A brittle ceramic stack, 1.1 mm square, is slid sideways into a sprung steel frame, and a small piece on each of its ends must protect it, centre it and set the clamping force. Take the centre of the stack's end face as datum, Z outward and X the way in. The frame's flat seat lies at Z = 0.300, from X = -1.1 to 0.8 and Y = ±0.6, with a 10° ramp 0.4 mm long before it. From X = 0.8 two lugs stand 0.25 mm off the seat, their inner edges at Y = ±0.3; the floor between them is 0.05 mm above the seat. The piece must overfill the gap by 0.007 mm, adjustable to the micrometre for each stack. It carries 20 N at rest, 36 N at full voltage and about 130 N when pinched, in dry air. The yearly need is 600.

The thickness follows from the gap: 0.300 - 0.005 for the epoxy film + 0.007 = 0.302 mm, with the last micrometres lapped off after bonding. Hard 301 spring strip laps cleanly, and 130 N over 1.21 mm² is only 107 MPa. Laser cutting gives the outline without a die, and both faces are then ground.

The body is a 1.1 mm square that covers the ceramic. Ahead of it a point runs 0.4 mm further, with 45° flanks and a blunt 0.3 mm tip. The flanks meet the lugs' corners at X = 0.8, Y = ±0.3, which stops the stack and centres it in both directions. The tip can enter 0.15 mm off centre.

The point is bevelled 20° on the seat's side, so its tip is 0.146 mm lower than the face. Steel, not ceramic, meets the ramp first, and the point clears the raised floor between the lugs. The bevel ends where the square begins, so the whole end of the stack is still supported.

CAD program (CadQuery, mm):

```python
"""Shim. Sets the preload, shields the ceramic on its way in and centres it. Its underside, at Z = 0, is bonded 0.005 outward of the stack's end face; X is the way in."""

import math
import cadquery as cq

SEAT_X = 5.3                                      # the frame's seat, from the stack's middle along its length
STACK_L, STACK_W = 10.0, 1.1                      # overall, with its inactive ends
FREE_STROKE = 0.0095
BLOCKED_N = 50
STACK_N_MM = BLOCKED_N / FREE_STROKE
PRELOAD_N = 20                                    # within 2; 40% of the blocked force
RELAXED_N_MM = 2000                               # the relaxed frame's spring along the stack; 1750 to 2400 as its thin hinges turn out
OVERSIZE = round(PRELOAD_N / RELAXED_N_MM + PRELOAD_N / STACK_N_MM, 3)   # 0.014: the free stack with both its shims, over the relaxed gap
BOND_T = 0.005                                    # epoxy between stack and shim
SHIM_X = STACK_L / 2 + BOND_T
SHIM_T = SEAT_X + OVERSIZE / 2 - SHIM_X           # about 0.3, as lapped
POINT_L, POINT_BEVEL = 0.4, 20                    # a shim's square point leads the way in, bevelled on the seat's side
POINT_X, POINT_T = STACK_W / 2 + POINT_L, SHIM_T - POINT_L * math.tan(math.radians(POINT_BEVEL))
SHIM_SIDE = [(POINT_X, STACK_W / 2 - POINT_L), (STACK_W / 2, STACK_W / 2), (-STACK_W / 2, STACK_W / 2)]
SHIM_OUTLINE = SHIM_SIDE + [(x, -y) for x, y in reversed(SHIM_SIDE)]

bevel = (
    cq.Workplane("XZ")
    .polyline([(STACK_W / 2, SHIM_T), (POINT_X, POINT_T), (POINT_X, SHIM_T)])
    .close()
    .extrude(STACK_W, both=True)
)
shim = cq.Workplane("XY").polyline(SHIM_OUTLINE).close().extrude(SHIM_T).cut(bevel)

result = shim
```
